Bracket that holds a driven wheel's fixed axle out from the plastic body of a robotic mower. One each side, 100,000 a year; one part for both sides is preferred.

Datum: the body's mounting face, on the axle's line, distances outward.
- The body has a Ø38 mm bore, with an O-ring (37.5 × 2 mm) in a Ø41 mm seat 2.8 mm deep. Four holes for 4.8 mm screws lie 31 mm fore and aft and 19 mm above and below the axis.
- The axle is Ø12 mm, from 44 mm outward, with its own O-ring at 47 to 48 mm. Its flat faces down, from 50 to 67 mm.
- A sleeve on the axle bears on the arm at 68 mm; the turning hub starts at 70 mm.
- A 5.5 mm cable runs from axle to body.
- The tyre's middle is at 130 mm: 314 N up, and 12 N m about the axle.
- A sweeper hooks on a post 41 mm wide, reaching 30 mm outward, its top 90 mm above the axis.
- Rain and mud.

The wheel's load has a 130 mm lever: 314 × 130 = 41 N m at the body. A hollow casting in A380 carries this, encloses the cable, and gives a true bore for the axle.

The tube tapers from Ø42 to about Ø39, with walls near 4.7 mm, and draws along its axis. Eight small pockets core the thicker neck. The neck ends at Ø25, where the outer set screw's hole leaves about 18 MPa.

The bore is reamed to 12 mm, and two M5 set screws from below press on the axle's flat against the 12 N m. The flange is 4 mm thick. If it tips about its edge 26 mm above the axis, each lower screw pulls with about 440 N.

A spigot 5 mm long enters the body. Its 20° nose opens the O-ring instead of cutting it. The axle's own O-ring stands 0.3 mm proud of the axle, and must pass the bore's mouth and both set screws' holes. A 45° mouth and sharp edges at the holes can cut it and let water in to the cable. So the mouth is a 20° cone 1.5 mm long, which opens the bore by 0.55 mm all round, and the holes' edges in the bore are rounded to 0.5 mm after tapping. The sweeper's post is cored into ribs. The arm is symmetrical fore and aft where it mounts, so turned half round it fits the other side.

The model, in CadQuery:

```python
"""Axle arm. The right arm; turned half round it is the left. The ribbed post takes the sweeper. The spigot's nose leads it into its O-ring.

x points outward from the mower's middle, y forward, z up from the ground; the brief's datum lies at x = 88, y = 0, z = 120.
"""

import math
import cadquery as cq

LEAD_IN, LEAD_ANGLE, LEAD_R = 1, 20, 0.4  # length, angle and edge radius of the cone that leads an O-ring in (ISO 3601-2)
WHEEL_D = 240
AXLE_Z = WHEEL_D / 2
ARM_X, ARM_TUBE_X, ARM_NECK_X, ARM_END_X, ARM_D, ARM_SCREW = 88, 136, 146, 156, 40, (31, 19)
ARM_FLANGE = [(38, 93, 8), (38, 146, 8), (21, 146, 2), (21, 211, 5)]
ARM_SPIGOT = 5
POST_X, SET_SCREWS_X = 118, (142, 151)
AXLE_D = 12
BORE_LEAD_IN, HOLE_EDGE_R = 1.5, 0.5  # for the axle's O-ring: length of the cone at the bore's mouth, and edge radius of the set screws' holes in the bore


def lean(height, draft):
    return abs(height) * math.tan(math.radians(draft))


def both(half):
    """A closed outline from its right half, which is listed counter-clockwise."""
    return [*half, *[(-p[0], *p[1:]) for p in reversed(half) if p[0]]]


def polar(r, count, start=0):
    return [(r * math.cos(a), r * math.sin(a)) for a in (math.radians(start + 360 * k / count) for k in range(count))]


def outline(corners):
    """A sketch through corners (u, v, radius); the radius may be left out."""
    points = [c[:2] for c in corners]
    sketch = cq.Sketch().polygon([*points, points[0]])
    for u, v, *r in corners:
        if r:
            sketch = sketch.vertices(cq.selectors.NearestToPointSelector((u, v, 0))).fillet(r[0]).reset()
    return sketch


def turned(profile):
    """A body of revolution about the axle, from corners (x, r, radius)."""
    return cq.Workplane("XZ", origin=(0, 0, AXLE_Z)).placeSketch(outline(profile)).revolve(360, (0, 0, 0), (1, 0, 0))


def peg(y, z, x0, x1, d, draft):
    """The core pin of a hole: d across at its tip x1, and wider by the draft at its root x0."""
    along = cq.Vector(math.copysign(1, x1 - x0), 0, 0)
    return cq.Solid.makeCone(d / 2 + lean(x1 - x0, draft), d / 2, abs(x1 - x0), cq.Vector(x0, y, z), along)


def arm_pockets():
    """They core the neck from inside; the two lowest end before the set screws."""
    return [peg(u, AXLE_Z + v, ARM_TUBE_X - 8, SET_SCREWS_X[0] - 3 * (v < -8), 4, 2) for u, v in polar(10.6, 8, 22.5)]


tip, spigot_r = ARM_X - ARM_SPIGOT, 18.7
plate = ARM_X + 4
screws = [(s * ARM_SCREW[0], AXLE_Z + t * ARM_SCREW[1]) for s in (1, -1) for t in (1, -1)]

# The flange's outer face is drawn in by its draft of 3 degrees
inset = lean(plate - ARM_X, 3)
flange_top = [
    (y - inset, z + s * inset, r + t * inset)
    for (y, z, r), s, t in zip(ARM_FLANGE, (1, -1, -1, -1), (-1, -1, 1, -1))
]
flange = (
    cq.Workplane("YZ", origin=(ARM_X, 0, 0))
    .placeSketch(
        outline(both(ARM_FLANGE)),
        outline(both(flange_top)).moved(cq.Location(cq.Vector(0, 0, plate - ARM_X))),
    )
    .loft(ruled=True)
)

post = (
    cq.Workplane("YZ", origin=(plate, 0, (146 + 210.5) / 2))
    .placeSketch(cq.Sketch().rect(41, 210.5 - 146).vertices().fillet(5).reset())
    .extrude(POST_X - plate, taper=1.5)
)

tube = turned([
    (tip, 0),
    (tip, spigot_r - lean(LEAD_IN, LEAD_ANGLE), LEAD_R),
    (tip + LEAD_IN, spigot_r, LEAD_R),
    (ARM_X, 18.95),
    (ARM_X, ARM_D / 2 + 1),
    (plate, ARM_D / 2 + 1),
    (ARM_TUBE_X, ARM_D / 2 - 0.6, 3),
    (ARM_TUBE_X, 15.5),
    (ARM_NECK_X, 15.2, 1),
    (ARM_NECK_X, 12.7),
    (ARM_END_X, 12.4, 1),
    (ARM_END_X, 0),
])

wing = (
    cq.Workplane("XY", origin=(0, 0, AXLE_Z))
    .polyline([
        (plate - 1, -37),
        (plate - 1, 37),
        (ARM_TUBE_X - 10, 34),
        (ARM_TUBE_X - 1, 23),
        (ARM_TUBE_X - 1, -23),
        (ARM_TUBE_X - 10, -34),
    ])
    .close()
    .extrude(4, both=True)
    .intersect(
        cq.Workplane("YZ", origin=(plate - 1, 0, AXLE_Z))
        .rect(90, 6)
        .extrude(ARM_TUBE_X - plate + 1, taper=1.2)
    )
)

post_pockets = (
    cq.Workplane("YZ", origin=(POST_X, 0, 178))
    .placeSketch(cq.Sketch().rarray(17.2, 19, 2, 3).rect(14.4, 15.8).reset().vertices().fillet(2.5).reset())
    .extrude(plate - POST_X, taper=2.2)
)

bore = turned([
    (tip, 0),
    (tip, 16.5),
    (ARM_TUBE_X - 4.5, 14.8, 3),
    (ARM_TUBE_X - 4.5, AXLE_D / 2),
    (ARM_END_X - BORE_LEAD_IN, AXLE_D / 2, LEAD_R),
    (ARM_END_X, AXLE_D / 2 + lean(BORE_LEAD_IN, LEAD_ANGLE)),
    (ARM_END_X, 0),
])

arm = flange.union(post).union(tube).union(wing).cut(post_pockets).cut(bore)
for pin in [*arm_pockets(), *[peg(y, z, plate, ARM_X, 5.3, 4) for y, z in screws]]:
    arm = arm.cut(pin)

set_screws = (
    cq.Workplane("XY", origin=(0, 0, AXLE_Z - 17))
    .pushPoints([(x, 0) for x in SET_SCREWS_X])
    .circle(5 / 2)
    .extrude(17)
)
bore_bottom = AXLE_Z - AXLE_D / 2
arm = (
    arm.cut(set_screws)
    .edges(cq.selectors.BoxSelector(
        (SET_SCREWS_X[0] - 3, -3, bore_bottom - 1),
        (SET_SCREWS_X[1] + 3, 3, bore_bottom + 1),
    ))
    .fillet(HOLE_EDGE_R)  # where the holes meet the bore, after tapping
)

result = arm
```
